This is the heat sink half of a pluggable optical module, 50,000 a year, used at 0 to 70 °C in a cage for modules 18.35 mm wide. Measured from the module's tip and up from the heat sink face, the cage's stop meets it at 4.2 mm and the latch flaps at 33.8 mm; the cover seats 5.5 mm up, with M2 x 7 screws at ±7.1 mm, 9.4 and 61.0 mm along. A 1.0 mm circuit board 5.25 mm up, with 1.3 mm holes at ±6.2 mm, 12.6 mm along, pushes back with 40 N. Two optical units have axes at ±3.125 mm, 5.5 mm up, flanges of 4.2 mm diameter at 64 to 65 mm, and hot boxes 2.2 mm up, from 43.5 to 58.5 mm. LC plugs enter at 77.3 mm. Two slider lugs, 34.8 to 36.6 mm along, move 2.4 mm and stop here against 30 N. Two retimers under the board, 5.4 mm square, 0.9 mm high and centred 26.0 mm along, shed 1.8 W into this part through a pad. The slider's two return springs, 2.0 mm in diameter, at ±7.5 mm and 6.2 mm up, bear on it at 74.2 mm. A 0.6 mm tongue of the cover squeezes a conductive bead on it along the seam, and conductive rings of 4.6 mm diameter sit in front of the flanges.

The shell must conduct heat, shield, and hold many small features, so I cast it in zinc by the hot-chamber process and plate it with nickel. One slide forms both LC ports, 4.69 mm square with only 0.15° of draft so that plugs stay guided.

The floor is 1.0 mm thick under most of each optical box, which leaves 1.2 mm for a compressed thermal pad. Half-round cradles take the flanges and pass the plugs' push into the casting.

Two posts enter the board's holes. Each is 1.17 mm along the module, for a close fit, and flatted to 0.9 mm across. At 20 N each, 0.7 mm above the foot, they see about 93 MPa.

Slots 4.2 mm long below the latch pockets stop the slider's 1.8 mm lugs after 2.4 mm. The rear screw holes are tapped through; the front ones are blind, drilled 4.6 mm and tapped 3.6 mm deep.

CAD program (CadQuery, mm):

```python
"""Base shell."""

from math import copysign, radians, sqrt, tan
import cadquery as cq

WIDTH, HEIGHT = 18.35, 8.5
SIDE = WIDTH / 2
SINK_Z = 2.0  # heat sink face
LABEL_Z = SINK_Z + HEIGHT
SEAM_Z, NOSE_Z = 7.5, 12.1
WALL_Y = 7.3
COVER_END = 71.3
FRONT_Y = 77.3
STOP_Y, STOP_X = 4.2, 6.5  # the face that meets the cage's stop
SHOULDER_Y, SHOULDER_BREAK = STOP_Y + 29.6, 0.2  # latch shoulders; a lifted flap rides over their broken edge
LEAD_IN = 0.4  # of the tip at the cage's mouth
LIP_Z, FOOT_W, FOOT_Y, RELIEF_Y = 4.8, 1.0, 2.4, 20.8
PIP, PIP_H, PIP_X, PIP_Y = 1.4, 0.25, 6.0, 3.0
HUMP_Y = (55.5, 59.0, 65.1)  # foot of the ramp, its top, front face
SILL_Z, SILL_Y, CHIN_X = 3.0, 75.3, 7.0
OUTER_DRAFT, CORE_DRAFT, EDGE_R, CORE_R, ROOM_R, FLOOR_R = 0.5, 2.5, 0.2, 0.5, 0.7, 0.4
PLAY = 0.1
SCREW_D = 2.0
TAP_D = 1.6
SCREW_X, REAR_SCREW_Y, FRONT_SCREW_Y = 7.1, 9.4, 61.0
BOSS, TAP_DEEP, DRILL_DEEP = 1.7, 3.6, 4.6  # half a boss's width, and the front holes
BOSS_X = SCREW_X - BOSS
STRIP, BEND_R, TRAVEL, SLIDE_PLAY = 0.4, 0.4, 2.4, 0.15
GROOVE_X, POCKET_X, GROOVE_Z = 8.65, 7.7, (3.5, 9.3)
RAMP_Y = (37.6, 40.2)
CAM_Z, NOTCH_Y, CAM_SLOPE = (5.3, 7.3), 30.2, tan(radians(25))
LUG_Y, LUG_Z = (34.8, 36.6), (2.8, 9.6)  # the lower lugs end the stroke; both keep the arms from splaying
BRIDGE_Y = (COVER_END + PLAY, FRONT_Y)
FINGER_Y = 66.2
SPRING_D = 2.0
SPRING_L = 8.0
SPRING_X, SPRING_Z = 7.5, GROOVE_Z[1] - PLAY - SPRING_D / 2
PORT_X, PORT, PORT_DEEP, PORT_DRAFT, MOUTH = 6.25 / 2, 4.69, 10.8, 0.15, 0.3
CATCH_Y = FRONT_Y - 2.0
PORT_Y = FRONT_Y - PORT_DEEP
EAR_WAY, EAR_WAY_Y, EAR_DEEP, LEVER_WAY = 4.4, CATCH_Y - 2.8, 1.0, 2.6
BLOCK_X, BLOCK_Z = SPRING_X - SPRING_D / 2 - PLAY, NOSE_Z - STRIP - 2 * PLAY
SLEEVE_D = 2.9
NECK_D = 3.2
FLANGE_Y = (64.0, 65.0)
CRADLE_Y = 63.0
BULKHEAD_Y = 65.65
GASKET_D = 4.6
CARD_W = 16.4
CARD_T = 1.0
BEVEL = 0.3
CARD_Z = LABEL_Z - 2.25  # its face on the label side
BOARD_Z = CARD_Z - CARD_T
CHIP, CHIP_H, CHIP_Y = 5.4, 0.9, 26.0  # retimers
POST_HOLE, POST_D, POST_W, POST_FOOT, POST_X, POST_Y = 1.3, 1.17, 0.9, 1.6, 6.2, 12.6  # two flatted posts of the base take the plugging force
SEAM_X, SEAM_Y, JOG_Y = (8.1, 6.65), (REAR_SCREW_Y + BOSS, FRONT_SCREW_Y - BOSS), 28.2
LAP_W = 0.6
SHELF_Z = BOARD_Z - 0.5
WALL = 0.8
FLOOR_Z = 4.4
WELL_Z = 3.0
WELL_Y = 37.0
THICK_PAD = 1.5
SQUEEZE = 0.2
PAD_W = 11.4
PEDESTAL_Z = BOARD_Z - CHIP_H - THICK_PAD * (1 - SQUEEZE)
ROOM_X, LEDGE_X, LEDGE_Z = CARD_W / 2 + 0.15, 7.05, BOARD_Z - 2 * PLAY  # the board lies against the cover's ledges, clear of the base's
TRACK_ROOM = 0.3  # the rear wall stands off the board's tracks
LEFT_RIGHT = (-1, 1)
PORTS = [s * PORT_X for s in LEFT_RIGHT]
SCREWS = [(s * SCREW_X, y) for y in (REAR_SCREW_Y, FRONT_SCREW_Y) for s in LEFT_RIGHT]


def both_sides(half):
    """The whole outline of a half that runs along +y."""
    return half + [(-x, y) for x, y in reversed(half)]


def rectangle(x, y):
    """Corners from x[0] to x[1] (or to each side of the middle) and y[0] to y[1]."""
    x0, x1 = x if isinstance(x, tuple) else (-x, x)
    return [(x1, y[0]), (x1, y[1]), (x0, y[1]), (x0, y[0])]


def section(outline, z, r=0, inset=0):
    """Wire of a counterclockwise outline with corners r at height z, moved inward by inset."""
    points = [cq.Vector(x, y, z) for x, y in outline]
    corners = []
    for before, corner, after in zip(points[-1:] + points[:-1], points, points[1:] + points[:1]):
        u, v = (corner - before).normalized(), (after - corner).normalized()
        turn, spread = u.cross(v).z, 1 + u.dot(v)
        mitre = cq.Vector(-u.y - v.y, u.x + v.x, 0) * (1 / spread)
        tip = corner + mitre * inset
        if r:
            radius = copysign(r, turn) - inset  # negative in an inner corner
            reach = radius * turn / spread
            middle = tip + mitre * radius - mitre.normalized() * radius
            corners.append((tip - u * reach, middle, tip + v * reach))
        else:
            corners.append((tip,))
    edges = []
    for last, corner in zip(corners[-1:] + corners[:-1], corners):
        edges.append(cq.Edge.makeLine(last[-1], corner[0]))
        if r:
            edges.append(cq.Edge.makeThreePointArc(*corner))
    return cq.Wire.assembleEdges(edges)


def prism(outline, z0, z1, taper=0, r=0, end_r=0, twin=False):
    """Feature: an outline with corners r, extruded from z0 to z1, narrowing by taper and rounded there by end_r; twin repeats it on the other side."""
    foot = section(outline, z0, r)
    if taper:
        end = section(outline, z1, r, abs(z1 - z0) * tan(radians(taper)))
        solid = cq.Solid.makeLoft([foot, end], True)
    else:
        solid = cq.Solid.extrudeLinear(foot, [], cq.Vector(0, 0, z1 - z0))
    feature = cq.Workplane(obj=solid)
    if end_r:
        feature = feature.faces(">Z" if z1 > z0 else "<Z").edges().fillet(end_r)
    if twin:
        feature = feature.mirror("YZ", union=True)
    return feature


def rod(d, y, xs=(0,), z=0):
    """Feature: cylinders along y."""
    return (
        cq.Workplane("XZ", origin=(0, y[0], 0))
        .pushPoints([(x, z) for x in xs])
        .circle(d / 2)
        .extrude(y[0] - y[1])
    )


def wall_plan(start, end):
    """Outside of the walls: full width, latch pocket, then the groove for the slider's arm."""
    return both_sides([(SIDE, start), (SIDE, SHOULDER_Y - SHOULDER_BREAK / CAM_SLOPE), (SIDE - SHOULDER_BREAK, SHOULDER_Y), (POCKET_X, SHOULDER_Y),
                       (POCKET_X, RAMP_Y[0] + TRAVEL), (GROOVE_X, RAMP_Y[1] + TRAVEL), (GROOVE_X, end)])


def seam(out, start=SEAM_Y[0], end=SEAM_Y[1]):
    """The seam's line on one side, moved outward by out; it steps in at 45 degrees ahead of the latch pocket."""
    (rear, front), jog = SEAM_X, JOG_Y + out * tan(radians(22.5))
    return [(rear + out, start), (rear + out, jog), (front + out, jog + rear - front), (front + out, end)]


def inner_wall():
    """Inside of one wall, from the rear boss to the cradles."""
    return [(BOSS_X, SEAM_Y[0]), *seam(-LAP_W / 2), (BOSS_X, SEAM_Y[1] + 1), (BOSS_X, CRADLE_Y)]


def room_plan(ledge_x, end):
    """The room between the ledges that lie clear below the board's edges, as far as end."""
    boss, _, (x, y), front, *_ = inner_wall()
    return both_sides([(BOSS_X, WALL_Y + WALL), boss, (ledge_x, SEAM_Y[0]), (ledge_x, y + x - ledge_x), front, (front[0], end)])


def seats(shell, seat_z, track_z, lug_z):
    """Features that both shells share: the board's seat, the slots of the lugs, and the cradles of the receptacles."""
    plan = [(ROOM_X, 0), (ROOM_X, REAR_SCREW_Y - BOSS), (BOSS_X, REAR_SCREW_Y - BOSS), *inner_wall()]
    return (
        shell.cut(prism(both_sides(plan), *seat_z, r=ROOM_R))
        .cut(prism(rectangle(BOSS_X - PLAY, (WALL_Y - 1, REAR_SCREW_Y)), SEAM_Z, track_z))
        .cut(prism(rectangle((POCKET_X, POCKET_X + STRIP + SLIDE_PLAY), (LUG_Y[0], LUG_Y[1] + TRAVEL)), *lug_z, twin=True))
        .cut(rod(NECK_D + PLAY, (CRADLE_Y - 1, FLANGE_Y[0]), PORTS, SEAM_Z))
        .cut(rod(GASKET_D + 4 * PLAY, (FLANGE_Y[0], BULKHEAD_Y), PORTS, SEAM_Z))
        .cut(rod(SLEEVE_D + PLAY, (BULKHEAD_Y, PORT_Y + PLAY), PORTS, SEAM_Z))
    )


def port_cores():
    """The two LC ports, with their lead-ins. The way for a plug's ears ends at their window; behind it the plug lies on a ledge each side of its lever."""
    low, grow = SEAM_Z - PORT / 2, PORT_DEEP * tan(radians(PORT_DRAFT))
    cores = cq.Workplane("XZ", origin=(PORT_X, FRONT_Y, SEAM_Z)).rect(PORT + 2 * MOUTH, PORT + 2 * MOUTH).extrude(2 * MOUTH, taper=45)
    for way, end in ((LEVER_WAY, PORT_Y), (EAR_WAY, EAR_WAY_Y)):
        half, slot = PORT / 2 + grow, way / 2 + grow
        bottom, ledge, top = low - EAR_DEEP - grow, low - grow, low + PORT + grow
        outline = [(PORT_X - slot, bottom), (PORT_X + slot, bottom), (PORT_X + slot, ledge), (PORT_X + half, ledge),
                   (PORT_X + half, top), (PORT_X - half, top), (PORT_X - half, ledge), (PORT_X - slot, ledge)]
        core = prism(outline, 0, FRONT_Y - end, PORT_DRAFT)
        cores = cores.union(core.rotate((0, 0, 0), (1, 0, 0), 90).translate((0, FRONT_Y, 0)))
    cores = cores.union(prism(rectangle((PORT_X - LEVER_WAY / 2, PORT_X + LEVER_WAY / 2), (BRIDGE_Y[0], FRONT_Y)), SINK_Z, low))
    return cores.mirror("YZ", union=True)


def trough():
    """The room in the base: shallow under the board, with pedestals for the retimers and the posts, and deep under the optics."""
    front = inner_wall()[-3:]
    return (
        prism(room_plan(LEDGE_X, WELL_Y + 5), LEDGE_Z, FLOOR_Z, CORE_DRAFT, ROOM_R, FLOOR_R)  # runs on into the well
        .union(prism(both_sides([(front[0][0], WELL_Y), *front]), LEDGE_Z, WELL_Z, CORE_DRAFT, ROOM_R, FLOOR_R))
        .cut(prism(rectangle(PAD_W / 2 + PLAY, (CHIP_Y - CHIP / 2 - PLAY, CHIP_Y + CHIP / 2 + PLAY)), FLOOR_Z, PEDESTAL_Z, r=CORE_R))
        .cut(prism(rectangle((BOSS_X - 2 * PLAY, SIDE), (REAR_SCREW_Y, POST_Y + POST_HOLE)), FLOOR_Z, LEDGE_Z, CORE_DRAFT, CORE_R, twin=True))
    )


def board_posts():
    """Each stands on a foot just under the board, and is closest in its hole along the module."""
    place = (POST_X, POST_Y, LEDGE_Z)
    return (
        cq.Workplane("XY", origin=place)
        .circle(POST_D / 2)
        .extrude(CARD_Z + BEVEL - LEDGE_Z)
        .faces(">Z")
        .edges()
        .chamfer(BEVEL)
        .intersect(cq.Workplane("XY", origin=place).box(POST_W, WIDTH, HEIGHT))
        .union(cq.Workplane("XY", origin=place).circle(POST_FOOT / 2).extrude(SHELF_Z - LEDGE_Z))
        .mirror("YZ", union=True)
    )


def base_casting():
    ledge, rim = GROOVE_Z

    # hump under the nose, and the floor
    base = prism(rectangle(SIDE, (HUMP_Y[0], HUMP_Y[2])), SINK_Z, 0, CORE_DRAFT, end_r=EDGE_R)
    below_ramp = (
        cq.Workplane("YZ")
        .polyline([(HUMP_Y[0], SINK_Z), (HUMP_Y[0] - 1, SINK_Z), (HUMP_Y[0] - 1, -SINK_Z), (2 * HUMP_Y[1] - HUMP_Y[0], -SINK_Z)])
        .close()
        .extrude(WIDTH, both=True)
    )
    base = (
        base.cut(below_ramp)
        .union(prism(both_sides([(SIDE, 0), (SIDE, SILL_Y), (CHIN_X, SILL_Y), (CHIN_X, FRONT_Y)]), SINK_Z, SILL_Z))
        .union(prism(both_sides([(SIDE, 0), (SIDE, HUMP_Y[2]), (GROOVE_X, HUMP_Y[2]), (GROOVE_X, FRONT_Y)]), SILL_Z, ledge))
    )
    bulge = EDGE_R * (1 - sqrt(0.5))
    for run in ((RELIEF_Y, HUMP_Y[0]), (0, FOOT_Y)):
        corners = (
            cq.Workplane("XZ", origin=(0, run[1], 0))
            .moveTo(SIDE, SINK_Z)
            .lineTo(SIDE - EDGE_R, SINK_Z)
            .threePointArc((SIDE - bulge, SINK_Z + bulge), (SIDE, SINK_Z + EDGE_R))
            .close()
            .extrude(run[1] - run[0])
            .mirror("YZ", union=True)
        )
        base = base.cut(corners)

    # walls up to the seam; the port block and the cheeks of the ports stand higher
    base = (
        base.union(prism(wall_plan(0, FRONT_Y), ledge, BLOCK_Z, OUTER_DRAFT))
        .cut(prism(rectangle(WIDTH, (-1, BRIDGE_Y[0])), SEAM_Z, NOSE_Z, -OUTER_DRAFT))
        .edges(">Z")
        .filter(lambda e: e.BoundingBox().xlen < PLAY)
        .chamfer(BEND_R)  # clear of the bridge's bends
        .union(prism(rectangle(BLOCK_X, (PORT_Y, BRIDGE_Y[0] + 1)), SEAM_Z, rim - PLAY, CORE_DRAFT))
        .cut(prism(rectangle((BLOCK_X, WIDTH), (BULKHEAD_Y, FINGER_Y + SPRING_L)), SPRING_Z - SPRING_D / 2, NOSE_Z, twin=True))  # pockets of the springs
        .cut(prism(rectangle((POCKET_X, WIDTH), (NOTCH_Y, SHOULDER_Y + PLAY)), CAM_Z[0] - 2 * PLAY, SEAM_Z, twin=True))  # notches for the cams
    )

    # lip at the tip, with its pips, feet and stop face
    base = (
        base.cut(prism(rectangle(WIDTH, (-1, WALL_Y)), LIP_Z, SEAM_Z))
        .union(prism(rectangle((PIP_X - PIP / 2, PIP_X + PIP / 2), (PIP_Y - PIP / 2, PIP_Y + PIP / 2)), LIP_Z, LIP_Z + PIP_H, 45, twin=True))
        .cut(prism(rectangle(SIDE - FOOT_W, (-1, STOP_Y)), SINK_Z, ledge))
        .cut(prism(rectangle((STOP_X, WIDTH), (FOOT_Y, RELIEF_Y)), SINK_Z, ledge, twin=True))
        .cut(prism([(SIDE - 2 * LEAD_IN, -LEAD_IN), (SIDE + LEAD_IN, -LEAD_IN), (SIDE + LEAD_IN, 2 * LEAD_IN)], SINK_Z, SEAM_Z, twin=True))
        .cut(
            cq.Workplane("YZ")
            .polyline([(0, SINK_Z), (LEAD_IN, SINK_Z), (0, SINK_Z + LEAD_IN)])
            .close()
            .extrude(WIDTH, both=True)
        )
        .cut(cq.Workplane("XY").pushPoints(SCREWS[:2]).circle(BOSS).extrude(ledge))  # run-out of the taps
    )

    # inside
    base = base.cut(trough())
    base = seats(base, (SEAM_Z, LEDGE_Z), BOARD_Z - TRACK_ROOM, (LUG_Z[0] - SLIDE_PLAY, ledge))
    base = base.cut(prism(both_sides(seam(LAP_W / 2 + PLAY)), SEAM_Z, SHELF_Z, r=EDGE_R)).union(board_posts())

    # LC ports, and the windows in which the plugs' ears catch
    return base.cut(port_cores()).cut(
        prism(rectangle((PORT_X - EAR_WAY / 2 - PLAY, PORT_X + EAR_WAY / 2 + PLAY), (EAR_WAY_Y, CATCH_Y)), SINK_Z, SEAM_Z - PORT / 2 - EAR_DEEP / 2, twin=True)
    )


def drilling(d, depth, places):
    """Holes down from the seam."""
    return cq.Workplane("XY", origin=(0, 0, SEAM_Z)).pushPoints(places).circle(d / 2).extrude(-depth)


result = (
    base_casting()
    .cut(drilling(SCREW_D, SEAM_Z - GROOVE_Z[0], SCREWS[:2]))
    .cut(drilling(SCREW_D, TAP_DEEP, SCREWS[2:]))
    .cut(drilling(TAP_D, DRILL_DEEP, SCREWS[2:]))
)
```
